- Ties the two halves of a plastic fairing together from inside, one on each flank, on top of an underwater vehicle.
- Datum: the middle of the joint on the flank's flat inner face. The joint is a vertical gap of 0.4 mm.
- M4 × 10 countersunk screws come through the fairing at 9 mm either side of the joint, 27 mm above and below the datum. Their tips reach 4 mm past the face.
- Room: ±17 mm along the vehicle, 38 mm up, 41 mm down, 6 mm inward.
- The front half hangs on the two straps with a 0.33 kg antenna on it, and meets about 20 N of drag.
- Seawater inside and out. Weight this high costs stability.
- 24 a year.

The screws come from outside and nobody can hold nuts inside a closed fairing, so the strap itself is tapped. At 4 mm thick it uses all the screw that comes through and gives M4 between five and six turns.

The plate is 32 × 68 mm, which leaves 7 mm from each hole's centre to the nearest edge. Two bars, 14 mm high, cross the joint and carry the load. The middle does little, so a 20 × 40 mm window removes about 25 g from a place where weight hurts.

316 stainless suits the flooded space. The outline and window are cut by laser in one go, the threads are tapped in a jig, and the piece is deburred and passivated.

The part in CadQuery (millimetres):

```python
"""Sail strap. X runs along the vehicle and Y is vertical; z = 0 is the inboard face, and the datum lies at z = 4, on the face that meets the flank."""

import cadquery as cq


def grid(x, y):
    return [(a, b) for a in (-x, x) for b in (-y, y)]


STRAP = (32, 68, 4)
STRAP_SCREWS = grid(9, 27)
STRAP_THREAD = 4  # M4 tapped through, drawn at the thread's major diameter

window = (
    cq.Workplane("XY")
    .box(STRAP[0] - 12, STRAP[1] - 28, STRAP[2], centered=(True, True, False))
    .edges("|Z")
    .fillet(4)
)

strap = (
    cq.Workplane("XY")
    .box(*STRAP, centered=(True, True, False))
    .edges("|Z")
    .fillet(4)
    .cut(window)
    .faces(">Z")
    .workplane(origin=(0, 0, STRAP[2]))
    .pushPoints(STRAP_SCREWS)
    .hole(STRAP_THREAD)
)

result = strap
```
